Ten times a year we need the piece that forms the outer bearing of a crank shaft in a small robot's claw drive. It stands on a nylon bracket whose top face is 4 mm thick and 16.6 mm long, with two upright pins, 2 mm across and 3 mm high, 10 mm apart along it. Midway between the pins and 7.5 mm above that face runs the shaft, a 4.8 mm cross axle that turns crosswise through the bracket's thickness at about 9 rpm, dry. It is pushed in from outside at assembly. A gear runs 0.3 mm from the inner face of the bracket, and a bush 0.2 mm from the outer one. The shaft pushes with up to 65 N, mostly fore and aft.

The gear and the bush allow exactly the bracket's 4 mm, so the block is a 4 mm plate, 15.8 mm long and 12 mm high. I print it in PA12 powder with the bore upright, so that the layers ring the hole, and ream the bore to 5 mm in a jig. The outer side has a 0.3 mm lead-in for the axle.

The pin holes are 2.4 mm wide and 3.2 mm deep. That slack matters: the block is set in epoxy with the shaft in place, so the shaft lines up the bearing and the pins only keep the block from sliding far. At 65 N the joint sees 65 × 7.5 = 490 N mm, under 4 MPa in the glue.

The top corners are rounded to 5 mm, and 2 mm of nylon remains above the bore.

The part in build123d (millimetres):

```python
"""Top block."""

from math import cos, radians, sin
from build123d import *

SLIP = 0.2  # clearance of printed and laser-cut fits
LEAD_IN = 0.3
BEARING_D = 5
CRANK_AT = (10, 28)
TENON_L = 3
BRACKET_T = 4
BRACKET_TOP = 20.5
BLOCK_L, BLOCK_H, BLOCK_ROUND = 15.8, 12, 5
BLOCK_PIN_D, BLOCK_PIN_PITCH = 2, 10


def across(at, y, turn=0, way=-1):
    """A place on a transverse axis through (x, z): the piece's z points along way * y, and its x is turned up from the horizontal."""
    return Plane((at[0], y, at[1]), x_dir=(cos(radians(turn)), 0, sin(radians(turn))), z_dir=(0, way, 0)).location


with BuildPart() as block:
    Box(BLOCK_L, BRACKET_T, BLOCK_H, align=(Align.CENTER, Align.CENTER, Align.MIN))
    fillet(block.edges().filter_by(Axis.Y).group_by(Axis.Z)[-1], BLOCK_ROUND)
    with GridLocations(BLOCK_PIN_PITCH, 0, 2, 1):
        Cylinder(BLOCK_PIN_D / 2 + SLIP, 2 * (TENON_L + SLIP), mode=Mode.SUBTRACT)
    with Locations(across((0, CRANK_AT[1] - BRACKET_TOP), -BRACKET_T / 2)):
        CounterSinkHole(BEARING_D / 2, BEARING_D / 2 + LEAD_IN, BRACKET_T, 90)

result = block.part
```
